Each wheel of a pool robot needs an outer cover that hides the axle screw and stays on through knocks against pool walls, yet can be prised off for service. Four per robot, 40,000 a year; sun and chlorinated water.

Measured along the axle from the wheel's inboard face, in mm:
- The wheel's web lies from 18 to 21. It has four windows at 90°, each 9 wide and open from radius 54 to 58.2. Behind the web there is free room down to 9.
- The tyre's lip has an inner radius of 72.6, and its outer face is at 36; nothing may stand beyond that.
- The axle screw's head reaches 31.7 on the centre line.

Screws would show and add a step on 40,000 pieces, so four hooks moulded on the cover snap through the web's windows. Each is 8 mm wide and 1.6 mm thick, with a 0.6 mm barb. About 9.5 mm of it bends freely, so fitting strains it by 1.5 × 1.6 × 0.6 / 9.5² = 1.6%, which ASA takes for the few times it comes off. The barb's holding face slopes, so a blade under the edge can prise the cover off.

A ring at radius 40 rests on the web and sets the height. The shell is 2.2 mm thick and crowned: its inside clears the screw's head by 1.1 mm, and its highest point, on a tongue raised by 0.8 mm, is at 35.8, just inside the tyre's face. The outer radius of 72 leaves 0.6 mm to the tyre's lip. The barbs are undercuts, and a slide in the mould frees each one.

The model, in CadQuery:

```python
"""Wheel cover. Crowned cover with a raised tongue and a ring line; four hooks hold it on the wheel's web, and their 55 degree ramps let it be prised off."""

from math import cos, radians, sin, tan
import cadquery as cq

WALL = 3
WEB_Z = 18
COVER_R, COVER_EDGE, COVER_CROWN, COVER_WALL = 72, 31.8, 35, 2.2
COVER_SKIRT = 27
TONGUE_R, TONGUE_END, TONGUE_H = 32, (65, 17), 0.8
HOOKS, HOOK_R, HOOK_W, HOOK_T, BARB, BARB_W = 4, 58, 8, 1.6, 0.6, 3


def along(corners, width):
    """An end profile (x, z) drawn out along y, centred on y = 0."""
    return cq.Workplane("XZ").polyline(corners).close().extrude(width / 2, both=True)


def polar(r, angle):
    return r * cos(radians(angle)), r * sin(radians(angle))


def cover_crown(r, inset=0.0):
    """The height of the wheel cover's crowned face at radius r."""
    return COVER_CROWN - inset - (COVER_CROWN - COVER_EDGE) * (r / COVER_R) ** 2


def crown(radii, inset=0.0):
    return [(r, cover_crown(r, inset)) for r in radii]


seat, skirt, inner = WEB_Z + WALL, COVER_SKIRT, COVER_R - COVER_WALL
barb, ramp = HOOK_R + 0.2 + BARB, WEB_Z - 0.05 - BARB * tan(radians(35))

tongue_outline = (
    cq.Workplane("XY", origin=(0, 0, skirt))
    .circle(TONGUE_R)
    .extrude(12)
    .union(
        cq.Workplane("XY", origin=(0, 0, skirt))
        .polyline([polar(TONGUE_R, -77), (TONGUE_END[0], -TONGUE_END[1]), TONGUE_END, polar(TONGUE_R, 77)])
        .close()
        .extrude(12)
    )
)
tongue = (
    cq.Workplane("XZ")
    .bezier([(0, COVER_CROWN + TONGUE_H), (COVER_R / 2, COVER_CROWN + TONGUE_H), *crown([COVER_R], -TONGUE_H)])
    .polyline(crown([COVER_R, 40, 0], 1), includeCurrent=True)
    .close()
    .revolve(360, (0, 0, 0), (0, 1, 0))
    .intersect(tongue_outline)
)

cover = (
    cq.Workplane("XZ")
    .bezier([(0, COVER_CROWN), (34.2, COVER_CROWN), *crown([68.4])])
    .polyline(
        [
            *crown([68.6, 69.4], 0.5),
            *crown([69.6, COVER_R - 0.1]),
            (COVER_R, skirt),
            (inner, skirt),
            *crown([inner - 0.1, 41], COVER_WALL),
            (40.8, seat),
            (39.5, seat),
            *crown([39.3, 0], COVER_WALL),
        ],
        includeCurrent=True,
    )
    .close()
    .revolve(360, (0, 0, 0), (0, 1, 0))
    .union(tongue)
)

hook = (
    cq.Workplane(cq.Plane((HOOK_R + 0.2 - HOOK_T / 2, 0, 31.5), (1, 0, 0), (0, 0, -1)))
    .rect(HOOK_T, HOOK_W)
    .extrude(31.5 - (WEB_Z - 3.5), taper=0.55)
    .union(along([(HOOK_R - 0.5, ramp + (BARB + 0.7) * tan(radians(35))), (barb, ramp), (barb, ramp - 0.4), (HOOK_R - 0.5, WEB_Z - 3.4)], BARB_W))
    .union(along([(HOOK_R - 1, skirt), (inner + 1, skirt), (inner + 1, skirt + 3.5), (HOOK_R - 1, skirt + 4.5)], BARB_W))
)
for i in range(HOOKS):
    cover = cover.union(hook.rotate((0, 0, 0), (0, 0, 1), i * 360 / HOOKS))

result = cover
```
